Design the upper housing of a car's steering servo. It closes the gearbox, hangs the servo in its tray and stops the output shaft. Datum: servo underside (z) and case centre (x, toward the output); shafts at y=0.

- Lower housing: rim 40.3×19.6 mm at z=26.8; a lip at each end, 38×17.3 mm outside and open at the corners, rises to z=27.7 (27.2 under the output gear) inside this part and locates it.
- Tray: face z=27.8; 4.2 mm holes on 49×10 mm, open to the ends; length up to 60 mm.
- Output, x=10.25: bearing 10×3 mm from z=36.4, up to 390 N; 5.9 mm spline passes out; horn underside z=40.8.
- Pin bushes, running faces z=36: 4×2 mm at x=−0.75; 3.2×1.8 mm at x=−9.75.
- Stop pin on the shaft: 2.5 mm, z=34.6, reaching 7.8 mm from the axis, pointing to +x at neutral. Stop it at ±95° against 2.06 N·m.
- Gears: 16.85 mm at the output, z=27.7–33; 14.48 mm at x=−0.75, z=33.5–35.9.
- Screws from below: 2 mm, x=±17.65, y=±7.3, tips z=32.
- 50,000 a year; any mould must open straight.

The shape is a drafted box with everything drawn along the shafts, so PA6-GF30 suits it in a two-plate mould parted under the tabs.

The side walls are 1.2 mm, which leaves about 0.2 mm beside the 16.85 mm gear. The shoulder is at z = 37, and only the deck over the gears rises to 39 and 39.4, with stepped rings to 40.6 round the output. That stays 0.2 mm below the horn.

The bearing seat is 9.98 mm, a light press. At 390 N it sees 390 / (10 × 3) = 13 MPa.

Two buttresses grow from the side walls to meet the stop pin. They start 5.3 mm from the axis, so contact centres near 6.55 mm and carries 2.06 / 0.00655 = 315 N. Cored holes keep them from becoming thick lumps, and they are cut round the 14.48 mm gear.

Tabs are 2.5 mm thick, each with a central rib into the end wall. The case screws reach 5.2 mm into pilot holes in the corner bosses.

The model, in FreeCAD:

```python
"""Top case."""

import math

import FreeCAD as App
import Part
from FreeCAD import Vector

CASE_L, CASE_W, CORNER_R = 40.5, 19.8, 1.2  # at the top seam
WALL, DRAFT = 1.2, 0.5
TOP_SEAM = 26.8
SEAM_BEVEL = 0.15
SCREW_X, SCREW_Y = 17.65, 7.3  # case screws
SCREW_D = 2.0
PILOT_D = 1.6
PILOT_BOSS_R = 1.75
SHOULDER, DECK, HIGH_DECK, DECK_W = 37.0, 39.0, 39.4, 18.5
RAMP_FOOT, RAMP_TOP, NOTCH_R = -16.8, -14.6, 3.0
PANEL_X, PANEL_W, PANEL_DEPTH = (-14.0, -3.0), 16.6, 0.2
GATE_X, GATE_D, GATE_DEPTH, GATE_PIP = -5.0, 2.2, 0.35, 0.7
RINGS = ((14.0, 40.1), (10.6, 40.6))  # stepped boss: diameter, top
TAB_L, TAB_W, TAB_Z, TAB_T = 54.5, 18.6, 27.8, 2.5
MOUNT_X, MOUNT_Y, MOUNT_D, MOUNT_SLOT = 49.0, 10.0, 4.2, 2.5  # standard servo mount, 49 x 10
RIB_T, RIB_H, TAB_ROOT = 1.0, 2.3, 0.4
EDGE_R, RAMP_R = 0.2, 1.2  # blends of the deck and the tabs
STAGE_3_TIP = 14.48  # tip diameter of the stage's wheel
OUT_CENTRES = 11
PIN_CENTRES = 9
OUT_X = CASE_L / 2 - 10
CENTRE_X = OUT_X - OUT_CENTRES
FAR_X = CENTRE_X - PIN_CENTRES
CENTRE_BUSH, FAR_BUSH = (4.0, 2.0), (3.2, 1.8)  # diameter, length
LOW_BUSH_Z, TOP_BUSH_Z, BUSH_PROUD = 22.45, 36.0, 0.15  # the gears' ends run on the bushes, clear of the nylon
BUSH_PRESS = 0.035
BOSS_WALL = 1.1
FILM, GEAR_GAP = 0.05, 0.5
WHEEL_1_T = 1.0
WHEEL_2_T = 1.2
WHEEL_4_T = 5.3
GEAR_1_Z = LOW_BUSH_Z + CENTRE_BUSH[1] + FILM
GEAR_2_Z = GEAR_1_Z + WHEEL_1_T + GEAR_GAP
WHEEL_4_Z = GEAR_2_Z + WHEEL_2_T + GEAR_GAP
BEARING_D = 10.0
BEARING_W = 3.0
RACE_RELIEF = 8.4
TOP_BEARING_Z = 36.4
NYLON_FIT = 0.02
SPLINE_D = 5.9
STOP_D = 2.5
BUTTRESS_R, BUTTRESS_L, BUTTRESS_CORE = 5.3, 5.5, (-4.2, 6.9)  # what the cross pin stops on
STOP_ANGLE = 95
CORNERS = [(sx * SCREW_X, sy * SCREW_Y) for sx in (1, -1) for sy in (1, -1)]


def lean(height, angle=DRAFT):
    """How far a drafted wall moves over a height."""
    return height * math.tan(math.radians(angle))


def polar(r, degrees):
    return r * math.cos(math.radians(degrees)), r * math.sin(math.radians(degrees))


def edges_at(shape, z):
    """The edges centred on a level."""
    return [e for e in shape.Edges if abs(e.CenterOfMass.z - z) < 1e-3]


def steepness(edge):
    """Rise of an edge from end to end, over its length."""
    return abs(edge.Vertexes[-1].Z - edge.Vertexes[0].Z) / edge.Length


def line(a, b):
    return Part.LineSegment(a, b).toShape()


def rectangle(x0, y0, x1, y1, z):
    return Part.makePolygon([Vector(x0, y0, z), Vector(x1, y0, z), Vector(x1, y1, z), Vector(x0, y1, z), Vector(x0, y0, z)])


def rounded_rectangle(length, width, r, z, x=0.0):
    a, b = length / 2 - r, width / 2 - r
    arcs = []
    for cx, cy, start in ((a, b, 0), (-a, b, 90), (-a, -b, 180), (a, -b, 270)):
        arcs.append([Vector(x + cx, cy, z) + Vector(*polar(r, start + turn), 0) for turn in (0, 45, 90)])
    edges = []
    for i, arc in enumerate(arcs):
        edges.append(Part.Arc(*arc).toShape())
        edges.append(line(arc[2], arcs[(i + 1) % 4][0]))
    return Part.Wire(edges)


def case_outline(z, inset=0.0):
    return rounded_rectangle(CASE_L - 2 * inset, CASE_W - 2 * inset, max(CORNER_R - inset, 0.4), z)


def room_outline(z, inset, corner_r):
    """The inside of a case piece, between its corner blocks."""
    a, b = CASE_L / 2 - inset, CASE_W / 2 - inset
    k = corner_r * math.sqrt(0.5)
    corner = ((a, SCREW_Y - corner_r), (SCREW_X, SCREW_Y - corner_r), (SCREW_X - k, SCREW_Y - k),
              (SCREW_X - corner_r, SCREW_Y), (SCREW_X - corner_r, b))
    paths = []
    for sx, sy in ((1, 1), (-1, 1), (-1, -1), (1, -1)):
        path = [Vector(sx * x, sy * y, z) for x, y in corner]
        paths.append(path if sx * sy > 0 else path[::-1])
    edges = []
    for i, p in enumerate(paths):
        edges += [line(p[0], p[1]), Part.Arc(p[1], p[2], p[3]).toShape(), line(p[3], p[4])]
        edges.append(line(p[4], paths[(i + 1) % 4][0]))
    return Part.Wire(edges)


def room(z, depth, inset, corner_r, floor_r=WALL / 3):
    """The same room, drafted from its mouth and rounded at its floor."""
    hollow = Part.makeLoft([room_outline(z + h, inset + lean(h), corner_r + lean(h)) for h in (0, depth)], True, True)
    return hollow.makeFillet(floor_r, edges_at(hollow, z + depth))


def bar(points, half):
    """A profile (x, z) drawn out to both sides of the XZ plane."""
    corners = [Vector(x, -half, z) for x, z in points]
    return Part.Face(Part.makePolygon(corners + corners[:1])).extrude(Vector(0, 2 * half, 0))


def deck_block(left, z, height, inset=0.0):
    """The raised gear deck, round at the output end and cut off along the ramp."""
    low = DECK_W / 2 - inset
    high = low - lean(height, 2)
    section = [Vector(left, -low, z), Vector(left, low, z), Vector(left, high, z + height), Vector(left, -high, z + height)]
    straight = Part.Face(Part.makePolygon(section + section[:1])).extrude(Vector(OUT_X - left, 0, 0))
    end = Part.makeCone(low, high, height, Vector(OUT_X, 0, z), Vector(0, 0, 1), 180)
    end.rotate(Vector(OUT_X, 0, z), Vector(0, 0, 1), -90)
    return straight.fuse(end).removeSplitter()


def above_ramp(x, z):
    """What lies over a ramp that starts at x, z."""
    run, rise = 2 * (RAMP_TOP - RAMP_FOOT), 2 * (DECK - SHOULDER)
    return bar([(x - run, z - rise), (x + run, z + rise), (x - run, z + rise)], CASE_W / 2)


ceiling, deck_ceiling = SHOULDER - WALL, DECK - PANEL_DEPTH - WALL
case = Part.Face(case_outline(TOP_SEAM)).extrude(Vector(0, 0, TAB_Z - TOP_SEAM))
upper = Part.makeLoft([case_outline(TAB_Z), case_outline(SHOULDER, lean(SHOULDER - TAB_Z))], True, True)
case = case.fuse(upper).removeSplitter()
case = case.makeFillet(0.35, edges_at(case, SHOULDER))
case = case.makeChamfer(SEAM_BEVEL, edges_at(case, TOP_SEAM))

# Gear deck: a ramp at the far end, a step with a round notch over the centre pin
deck = deck_block(RAMP_FOOT - 1, SHOULDER, HIGH_DECK - SHOULDER).cut(above_ramp(RAMP_FOOT, SHOULDER))
step = Part.makeBox(CASE_L / 2, CASE_W, HIGH_DECK - DECK, Vector(CENTRE_X - CASE_L / 2, -CASE_W / 2, DECK))
notch = Part.makeCylinder(NOTCH_R, HIGH_DECK - DECK, Vector(CENTRE_X, 0, DECK))
deck = deck.cut(step.fuse(notch)).removeSplitter()
deck = deck.makeFillet(RAMP_R, [min(edges_at(deck, DECK), key=lambda e: e.CenterOfMass.x)])
rim = [e for e in deck.Edges if e.CenterOfMass.z > SHOULDER + 0.5 and e.Length > 0.6
       and (abs(e.CenterOfMass.y) > DECK_W / 2 - 0.3 or e.CenterOfMass.x > OUT_X + 0.01)]
deck = deck.makeFillet(EDGE_R, [e for e in rim if steepness(e) < 0.9])
case = case.fuse(deck).removeSplitter()

# Blend at the ramp's foot
slope = math.degrees(math.atan2(DECK - SHOULDER, RAMP_TOP - RAMP_FOOT))
reach = lean(RAMP_R, slope / 2)
half = DECK_W / 2 - EDGE_R - 0.05
foot = Vector(RAMP_FOOT, -half, SHOULDER)
on_ramp, on_arc = polar(reach, slope), polar(RAMP_R, slope / 2 - 90)
p1 = foot + Vector(-reach, 0, 0)
p2 = foot + Vector(-reach, 0, -EDGE_R)
p3 = foot + Vector(reach, 0, -EDGE_R)
p4 = foot + Vector(on_ramp[0], 0, on_ramp[1])
middle = foot + Vector(-reach + on_arc[0], 0, RAMP_R + on_arc[1])
blend = Part.Wire([line(p1, p2), line(p2, p3), line(p3, p4), Part.Arc(p4, middle, p1).toShape()])
case = case.fuse(Part.Face(blend).extrude(Vector(0, 2 * half, 0))).removeSplitter()

panel = rounded_rectangle(PANEL_X[1] - PANEL_X[0], PANEL_W, 0.4, DECK, sum(PANEL_X) / 2)
case = case.cut(Part.Face(panel).extrude(Vector(0, 0, -PANEL_DEPTH)))
gate = Vector(GATE_X, 0, DECK - PANEL_DEPTH - GATE_DEPTH)
case = case.cut(Part.makeCone(GATE_D / 2 - 0.25, GATE_D / 2, GATE_DEPTH, gate))
case = case.fuse(Part.makeCone(GATE_PIP / 2, GATE_PIP / 2 - 0.05, GATE_DEPTH - 0.1, gate)).removeSplitter()

# Stepped boss
for d, top in RINGS:
    ring = Part.makeCylinder(d / 2, top - HIGH_DECK, Vector(OUT_X, 0, HIGH_DECK))
    case = case.fuse(ring.makeFillet(0.25, edges_at(ring, top))).removeSplitter()

# Mounting tabs, each with two open slots and a rib
tabs = Part.Face(rounded_rectangle(TAB_L, TAB_W, 0.3, TAB_Z)).extrude(Vector(0, 0, TAB_T))
tabs = tabs.makeFillet(EDGE_R, edges_at(tabs, TAB_Z + TAB_T))
slot_l = TAB_L - MOUNT_X
for sx in (1, -1):
    for sy in (1, -1):
        y = sy * MOUNT_Y / 2
        hole = Part.makeCylinder(MOUNT_D / 2, TAB_T, Vector(sx * MOUNT_X / 2, y, TAB_Z))
        slot = Part.makeBox(slot_l, MOUNT_SLOT, TAB_T, Vector(sx * TAB_L / 2 - slot_l / 2, y - MOUNT_SLOT / 2, TAB_Z))
        tabs = tabs.cut(hole.fuse(slot))
case = case.fuse(tabs.removeSplitter()).removeSplitter()
root, tab_top = CASE_L / 2 - 0.2, TAB_Z + TAB_T
tip = TAB_L / 2 - 0.4
ribs = bar([(-tip, TAB_Z + 1), (tip, TAB_Z + 1), (tip, tab_top - 0.02), (root, tab_top + RIB_H),
            (-root, tab_top + RIB_H), (-tip, tab_top - 0.02)], RIB_T / 2)
ribs = ribs.makeFillet(RIB_T / 3, [e for e in ribs.Edges if 0.1 < steepness(e) < 0.9])
case = case.fuse(ribs).removeSplitter()
roots = bar([(-root - 0.2 - TAB_ROOT, tab_top), (root + 0.2 + TAB_ROOT, tab_top),
             (root, tab_top + 0.2 + TAB_ROOT), (-root, tab_top + 0.2 + TAB_ROOT)], CASE_W / 2 - CORNER_R - 0.1)
case = case.fuse(roots).removeSplitter()

# Gear room, between the screw bosses and up into the deck
case = case.cut(room(TOP_SEAM, ceiling - TOP_SEAM, WALL, PILOT_BOSS_R))
pocket = deck_block(RAMP_FOOT + 1.2, ceiling, deck_ceiling - ceiling, WALL)
case = case.cut(pocket.cut(above_ramp(RAMP_FOOT + 1.3, ceiling))).removeSplitter()

# Two cored buttresses for the stop pin, grown from the side walls round gear 3
stop_foot = WHEEL_4_Z + WHEEL_4_T + GEAR_GAP
stop_h = deck_ceiling - stop_foot
blocks, limits = [], []
for z, inset in ((stop_foot, lean(stop_h)), (deck_ceiling, 0.0)):
    blocks.append(rectangle(BUTTRESS_R + inset, STOP_D / 2 + inset, DECK_W / 2 - inset, STOP_D / 2 + BUTTRESS_L - inset, z))
    x, y = CASE_L / 2 - inset, CASE_W / 2 - 0.8 * WALL - inset
    limits.append(rectangle(-x, -y, x, y, z))
buttress = Part.makeLoft(blocks, True, True)
buttress.rotate(Vector(0, 0, 0), Vector(0, 0, 1), STOP_ANGLE)
buttress.translate(Vector(OUT_X, 0, 0))
buttress = buttress.common(Part.makeLoft(limits, True, True))
gear_r = STAGE_3_TIP / 2 + GEAR_GAP
buttress = buttress.cut(Part.makeCone(gear_r + lean(stop_h), gear_r, stop_h, Vector(CENTRE_X, 0, stop_foot)))
case = case.multiFuse([buttress, buttress.mirror(Vector(0, 0, 0), Vector(0, 1, 0))]).removeSplitter()
for side in (1, -1):
    core = Vector(OUT_X + BUTTRESS_CORE[0], side * BUTTRESS_CORE[1], stop_foot)
    case = case.cut(Part.makeCone(0.75, 0.7, stop_h, core))

# Bosses and seats for the pin bushes
for x, (bush_d, bush_length) in ((CENTRE_X, CENTRE_BUSH), (FAR_X, FAR_BUSH)):
    base = Vector(x, 0, TOP_BUSH_Z + BUSH_PROUD)
    case = case.fuse(Part.makeCylinder(bush_d / 2 + BOSS_WALL, deck_ceiling - TOP_BUSH_Z - BUSH_PROUD, base)).removeSplitter()
    case = case.cut(Part.makeCylinder((bush_d - BUSH_PRESS) / 2, bush_length - BUSH_PROUD, base))

# Seat of the upper bearing, and the hole for the spline
case = case.fuse(Part.makeCylinder(BEARING_D / 2 + WALL, deck_ceiling - TOP_BEARING_Z, Vector(OUT_X, 0, TOP_BEARING_Z))).removeSplitter()
r, top = (BEARING_D - NYLON_FIT) / 2, TOP_BEARING_Z + BEARING_W
section = [Vector(x, 0, z) for x, z in (
    (0, TOP_BEARING_Z), (r + 0.3, TOP_BEARING_Z), (r, TOP_BEARING_Z + 0.3), (r, top), (RACE_RELIEF / 2, top), (RACE_RELIEF / 2, top + 0.25),
    (SPLINE_D / 2 + 0.2, top + 0.25), (SPLINE_D / 2 + 0.2, RINGS[-1][1]), (0, RINGS[-1][1]))]
seat = Part.Face(Part.makePolygon(section + section[:1])).revolve(Vector(0, 0, 0), Vector(0, 0, 1), 360)
seat.translate(Vector(OUT_X, 0, 0))
case = case.cut(seat)

# Pilot holes for the case screws
for x, y in CORNERS:
    mouth = Vector(x, y, TOP_SEAM)
    case = case.cut(Part.makeCone(PILOT_D / 2 + 0.03, PILOT_D / 2 - 0.05, ceiling - TOP_SEAM - 0.3, mouth))
    case = case.cut(Part.makeCone(SCREW_D / 2, PILOT_D / 2, 0.4, mouth))

result = case.removeSplitter()
Part.show(result)
```
